Stirring frame for a trough wok, 800 a year. Datum is the stirrer's axis, with y back from the machine's front panel, which lies 11 mm behind the wok's flat front face.

The wok's inside radius is 81.5 mm. Bearings leave the frame the space from y 2.5 to 213. A hexagon shaft, 14 mm across flats, drives it at both ends, clockwise as seen from the front with x to the right. Over its first 5 mm at the front, one corner is cut back to 6.2 mm from the axis; that corner must point 30° from +x, away from the scraper.

The scraper is a plastic strip 5 mm thick whose tip reaches x 78, z −20.5. It floats on three M4 standoffs at x 60, y 26, 106 and 186. A jam gives 10 N m, or 124 N at the scraper's tip. Food also sticks to both end walls and must be moved to the middle. It runs at 250 °C in salty food and is washed by hand.

One bent piece has no weld to trap food. I use 2.5 mm 304, laser-cut, bent, tumbled and passivated.

A carrier plate at z −15.5 backs the scraper, and an arm at each end takes the shaft. The frame is 209.5 mm long, so it has 0.5 mm free at each end.

The jam decides the carrier. With 124 N in the middle of 205 mm, the moment is 6.4 N m. A flat plate of 20 × 2.5 mm, less the 7.1 mm hole for the middle standoff, has 13.4 mm³ and would see about 470 MPa, above the yield of 304, which is about 120 MPa at 250 °C. Folding up its inner edge to 14 mm total height gives about 120 mm³ and some 53 MPa.

The arms continue past the shaft, and each ends in a blade bent 45° that pushes food inward. The hexagon holes are 14.2 mm, and the front one copies the shaft's cut corner, so the frame fits one way only.

The model, in CadQuery:

```python
"""Paddle."""

from math import cos, radians
import cadquery as cq

POST_D = 7.1
HEX = 14
PADDLE_FROM, PADDLE_TO, PADDLE_T, PARKED = 3, 212.5, 2.5, 150
KEY_FLAT = 6.2
CARRIER, CARRIER_Z, CARRIER_RIB, PADDLE_ARM = (50, 70), -15.5, 9, 75
SCRAPER_YS = (26, 106, 186)
SCRAPER_X = 60


def across(y):
    """The upright plane at y, as seen from the front."""
    return cq.Workplane("XZ", origin=(0, y, 0))


def channel(y0, y1, z0, r):
    """A block over the carrier's width, up to the arms' top, with its lower edges rounded."""
    return (
        cq.Workplane("XY", origin=(x0, y0, z0))
        .box(x1 - x0, y1 - y0, half - z0, centered=False)
        .edges("|X and <Z")
        .fillet(r)
    )


t = PADDLE_T
(x0, x1), y0, y1, half = CARRIER, PADDLE_FROM + 2 * t, PADDLE_TO - 2 * t, -CARRIER_Z - 2 * t

paddle = channel(PADDLE_FROM, PADDLE_TO, CARRIER_Z, 2 * t).cut(
    channel(PADDLE_FROM + t, PADDLE_TO - t, CARRIER_Z + t, t)
)

for y, inward in ((PADDLE_FROM, -t), (PADDLE_TO, t)):
    arm = across(y).center(1, 0).rect(2 * PADDLE_ARM - 2, 2 * half).extrude(inward)
    hub = across(y).circle(HEX).extrude(inward)
    parked = across(y).transformed(rotate=(0, 0, -PARKED))
    key = parked.polygon(6, (HEX + 0.2) / cos(radians(30))).extrude(t, both=True)
    if y == PADDLE_FROM:
        flat = (
            across(y)
            .transformed(rotate=(0, 0, -PARKED))
            .center(-KEY_FLAT - 0.2 - HEX / 2, 0)
            .rect(HEX, HEX)
            .extrude(2 * t, both=True)
        )
        key = key.cut(flat)
    paddle = paddle.union(arm).union(hub).cut(key)

# the corner blade trails, and throws food to the middle
c = cos(radians(45))
blade = (
    cq.Workplane("YZ", origin=(2 - PADDLE_ARM, 0, 0))
    .moveTo(PADDLE_FROM, -half + t)
    .vLine(-t)
    .tangentArcPoint((2 * t * (1 - c), -2 * t * c))
    .polarLine(16, -45)
    .polarLine(t, 45)
    .polarLine(16, 135)
    .tangentArcPoint((-t * (1 - c), t * c))
    .vLine(t)
    .close()
    .extrude(30)
)
paddle = paddle.union(blade).union(blade.mirror("XZ", (0, (PADDLE_FROM + PADDLE_TO) / 2, 0)))

# it bears the drive's peak torque
rib = (
    across(y1 - t)
    .moveTo(x0 + t, CARRIER_Z)
    .hLine(-t)
    .tangentArcPoint((-2 * t, 2 * t))
    .vLine(CARRIER_RIB)
    .hLine(t)
    .vLine(-CARRIER_RIB)
    .tangentArcPoint((t, -t))
    .hLine(t)
    .close()
    .extrude(y1 - y0 - 2 * t)
)
posts = (
    cq.Workplane("XY", origin=(0, 0, CARRIER_Z))
    .pushPoints([(SCRAPER_X, y) for y in SCRAPER_YS])
    .circle(POST_D / 2)
    .extrude(3, both=True)
)
paddle = paddle.union(rib).cut(posts)

result = paddle
```
